When a 6.2 g soft robot starts to roll, it pivots forward over its round head, and this facing must keep the head from slipping on a smooth, clean floor. Friction should be well above 1.

The datum is the axis of the round front, 1 mm ahead of the head's flat rear face. The head is a silicone bar 21 mm wide with a core radius of 2.8 mm, and may be recessed. A slick facing, 17 mm wide with an outer radius of 3 mm, covers the 80 degrees next to the belly and must meet this one without a step. Contact moves from that edge round the front to the back of the head, and on to its rear edge. Ten heads a year need one each.

Grip without glue or suction calls for a soft, tacky rubber. I mix Shore 10A silicone one to one with a tack additive, for a friction over 1.5. It is poured on to the cured silicone head and cures to it.

The outer radius is 3 mm, the same as the slick facing, so the pivot rolls over the joint without a bump. That is 0.2 mm proud of the core, which keeps the harder head off the floor. At 0.6 mm thick, the sole sits 0.4 mm deep in the core. It is 17 mm wide and leaves 2 mm of head at each end.

The layer covers the remaining 100 degrees of the half round. It then runs on flat for 1 mm along the back to the rear edge, so the last part of the push-off still has grip. Dust lowers the friction, so the sole has to be wiped before a roll.

The part in FreeCAD (millimetres):

```python
"""Tacky sole. Its origin is the middle of the head's flat rear face, 1 mm behind the axis of the round front.
X points to the rear, and Z to the back of the head."""

import FreeCAD as App
import Part
from FreeCAD import Vector

NOSE = 4
SOLE_R = 3
SOLE_T = 0.6
SOLE_W = 17
SOLE_ARC = 100  # from the chin to the back, along which it runs on to the head's rear edge
SOLE_X = SOLE_R - NOSE  # the sole's axis, from the head's flat rear face
way = 1
thickness = SOLE_T
arc = SOLE_ARC
lap = -SOLE_X

inner = way * (SOLE_R - thickness)
outer = way * SOLE_R
strip = Part.Face(Part.makePolygon([
    Vector(SOLE_X, -SOLE_W / 2, inner),
    Vector(SOLE_X, SOLE_W / 2, inner),
    Vector(SOLE_X, SOLE_W / 2, outer),
    Vector(SOLE_X, -SOLE_W / 2, outer),
    Vector(SOLE_X, -SOLE_W / 2, inner),
]))
facing = strip.revolve(Vector(SOLE_X, 0, 0), Vector(0, -way, 0), arc)
facing = facing.fuse(strip.extrude(Vector(lap, 0, 0))).removeSplitter()

result = facing
Part.show(result)
```
